Six small supports, 900 a year in all, hold up the roof of a welded steel vehicle hull where the cargo deck's feet stand. Take the inside corner between side wall and roof as the datum. The wall is 2.5 mm thick and the roof 4 mm. A large hatch opening begins 79 mm in from the wall, so the roof there is only a ledge, and nothing may project into the opening.

Each foot stands on a saddle 90 mm long, centred 24.5 mm in from the wall, and presses down with up to 5 kN over bumps. The corner has a weld running along it. The inside of the hull is dry and painted.

The foot's load sits on a ledge held at one edge: 5 kN x 24.5 mm = 122 Nm at the wall. A 90 mm strip of the 4 mm roof alone would see 122,500 / 240 = 510 MPa and yield.

A triangular plate under each foot carries that moment into the wall. I laser-cut it from 4 mm S355, which welds to the hull. It runs 70 mm along the roof, past the saddle and 9 mm short of the opening, and 60 mm down the wall.

The inner corner is cut off by 8 mm to clear the hull's own weld. The remaining 52 mm of depth at the wall gives a section modulus of 1,800 mm³ and 68 MPa. The free edge slopes between a 10 mm high nose and a 10 mm wide toe, so neither end is a thin point that burns away in welding.

The model, in build123d:

```python
"""Hull gusset."""

from build123d import *

TOP_T = 4
GUSSET = (70, 60)


def outline(points, r=0, plane=Plane.XY):
    with BuildSketch(plane) as sketch:
        Polygon(*(points if area_normal([Vector(p) for p in points]).Z > 0 else points[::-1]), align=None)
        if r:
            fillet(sketch.vertices(), r)
    return sketch.sketch


def sides_of(ring):
    return list(zip(ring, ring[1:] + ring[:1]))


def area_normal(ring):
    return sum((a.cross(b) for a, b in sides_of(ring)), Vector()).normalized()


reach, drop = GUSSET
with BuildPart() as gusset:
    extrude(outline([(0, -8), (8, 0), (reach, 0), (reach, -10), (10, -drop), (0, -drop)], plane=Plane.XZ), TOP_T / 2, both=True)

result = gusset.part
```
